Two motor leads pass through the middle of a robot's wrist reducer, whose input spins round them at over 3,000 rpm. This tube shields them. Datum: outer face of the tilting housing's wall; levels in mm outward.

- Wall: 6 thick, with a 16 mm reamed hole; the tube is fixed here and can be put in from the inner side.
- Reducer: still bore of 16 up to level 6, then the spinning bore of 14 up to 41.5.
- A plug 9.6 across, with two 4 mm leads, must pass through the tube.
- At the far end sits the hub of a twist capsule: socket 12.1 across, from 42.5 to 46, with two dogs just under 4 wide. The tube must turn this hub with the housing.
- Slight torque only; greasy. 400 a year.

Plug and spinning bore leave little choice for the section: 10 mm inside lets the plug through, and 12 mm outside keeps 1 mm clear of the reducer's input all round. The wall is then 1 mm, enough for the capsule's slight torque.

Brass C360 cuts cleanly at that wall and does not rust. The tube is turned from bar in one piece with its seat.

The seat is 16.06 mm across, a press fit in the housing's hole, and tapers to the tube at its leading end. A head of 20 mm, 1.5 thick, stops against the wall's inner side and sets the length. The tube reaches level 46, the end of the hub's socket.

One milled slot, 4 mm wide and 3 deep, crosses the end and takes both dogs. The bore's mouth at the head is chamfered, because the leads bend there and the plug is fed in.

The model, in CadQuery:

```python
"""Lead tube. z runs outward along its axis; the datum, the outer face of the housing's wall, lies at z = 65."""

import cadquery as cq

TILT_WEB = 59
TILT_SEAT = 65
LEAD_WAY, LEAD_TUBE_D, LEAD_TUBE_BORE, LEAD_TUBE_TOP, LEAD_TUBE_SLOT = 16, 12, 10, 111, (4, 3)

LEAD_TUBE_FIT = LEAD_WAY + 0.06
# half section (diameter, z)
LEAD_TUBE = [
    (19.4, TILT_WEB - 1.5),
    (20, TILT_WEB - 1.2),
    (20, TILT_WEB),
    (LEAD_TUBE_FIT, TILT_WEB),
    (LEAD_TUBE_FIT, TILT_SEAT - 2),
    (LEAD_TUBE_D, TILT_SEAT),
    (LEAD_TUBE_D, LEAD_TUBE_TOP),
    (LEAD_TUBE_BORE, LEAD_TUBE_TOP),
    (LEAD_TUBE_BORE, TILT_WEB - 0.5),
    (LEAD_TUBE_BORE + 2, TILT_WEB - 1.5),
]
blank = (
    cq.Workplane("XZ")
    .polyline([(d / 2, z) for d, z in LEAD_TUBE])
    .close()
    .revolve(360, (0, 0), (0, 1))
)

# driving slot
slot = (
    cq.Workplane("XY", origin=(0, 0, LEAD_TUBE_TOP - LEAD_TUBE_SLOT[1]))
    .rect(2 * LEAD_TUBE_D, LEAD_TUBE_SLOT[0])
    .extrude(LEAD_TUBE_SLOT[1])
)

result = blank.cut(slot)
```
